A tiny slide switch, 14 x 10 x 5.5 mm and about 1 g, must stand up clear of a robot's wiring, where fingers can take hold of it from both sides. Your part holds it up and also feeds it: 5 V, 0.075 A.

Datum: the underside of a 1.6 mm circuit board, at the centre of a plated hole 1.8 mm in diameter; z up, x forward. One leg of the switch, 0.3 mm thick and 0.6 mm wide, comes down from z 40 to about 36 mm, some 7 mm behind the hole. It leans 16° sideways, which brings its lower end 0.8 mm to the left of the hole's centre. It is soldered to your part there.

Other leads pass close by and must not touch live metal. The switch is pinched while it is set, so only its weight counts as load. One is needed per year.

One piece of 1.5 mm copper wire is support, conductor and solder joint together. It fits the 1.8 mm hole with room for solder.

It rises straight for 4 mm, leans back 16° over the next 27 mm of height and ends in 8 mm of upright wire. The tip is then at z 39, 7.7 mm behind the hole. The upright end runs beside the switch's leg for about 3 mm. Because the leg leans, it touches the wire over the top 1 mm only; below that, solder fills a gap that grows to 0.2 mm. That is ample for 1 g and 0.075 A. Both bends have a 5 mm radius and lie in one plane. Lacquer between the soldered ends, and brushed over both joints once they are soldered, keeps passing leads off live metal.

It is not a handle. A sideways push of 1 N at the tip gives 37 N·mm / 0.33 mm³ = 113 MPa at the board, enough to bend soft copper. The switch has to be pinched, as the brief says.

The model, in build123d:

```python
"""Switch stalk."""

from math import radians, tan
from build123d import *

STALK_D, STALK_FOOT, STALK_RISE, STALK_TOP, STALK_LEAN, STALK_R = 1.5, 4, 27, 8, 16, 5
STALK_KNEE = Vector(-STALK_RISE * tan(radians(STALK_LEAN)), 0, STALK_FOOT + STALK_RISE)
STALK_TIP = STALK_KNEE + Vector(0, 0, STALK_TOP)

with BuildPart() as stalk:
    with BuildLine():
        FilletPolyline((0, 0, 0), (0, 0, STALK_FOOT), STALK_KNEE, STALK_TIP, radius=STALK_R)
    with BuildSketch():
        Circle(STALK_D / 2)
    sweep()

result = stalk.part
```
